At the end of each belt axis of a 3D printer the belt turns round a pulley, and we need the axle on which that pulley runs. The pulley has ball bearings of 8 mm bore. It sits midway between two cheeks whose inner faces are 22 mm apart and whose outer faces are 45 mm apart; nothing may stand beyond those. Each cheek has a slot 8.2 mm high and 16 mm long, in which the axle slides along the belt. Two M4 screws parallel to the belt, 16.5 mm either side of the pulley's middle and level with the axle's centre, pull it outward to tension the belt. Each strand of the belt pulls with up to 150 N. The axle itself doesn't turn. A machine has three such axes, and 40 machines are built a year.

The bearings set the diameter at 8 mm, and the load is modest. Two strands pull with 300 N, so each screw holds 150 N at 16.5 mm from the middle. Taken as a point load, that bends the axle with 2,475 N mm, or 49 MPa on an 8 mm round. C45 has plenty in hand.

The two screws need threads in the axle itself, since there is no room for nuts in the slots. Two M4 holes go straight across at ±16.5 mm. They leave 2 mm of steel on each side, but lie where the bending has run out to nothing.

The length is 45 mm, flush with the cheeks, so the axle bears on their full width. Half-millimetre chamfers lead it through slots and bearings. It is turned from bar, then cross-drilled and tapped in a jig that keeps both holes parallel. Blackening gives light protection without adding to the fit.

The part in FreeCAD (millimetres):

```python
"""Idler axle."""

import FreeCAD as App
import Part
from FreeCAD import Vector

MODULE = 45
PORT_Y = 16.5
SHAFT_D = 8
X, Z = Vector(1, 0, 0), Vector(0, 0, 1)
BOTH = (-1, 1)

r, half = SHAFT_D / 2, MODULE / 2
axle = Part.makeCylinder(r, MODULE, Vector(0, 0, -half), Z)
axle = axle.makeChamfer(0.5, [e for e in axle.Edges if isinstance(e.Curve, Part.Circle)])

# Drilled holes, right across the shaft
holes = [Part.makeCylinder(4 / 2, 2 * SHAFT_D, Vector(-SHAFT_D, 0, s * PORT_Y), X) for s in BOTH]
axle = axle.cut(holes)

result = axle
Part.show(result)
```
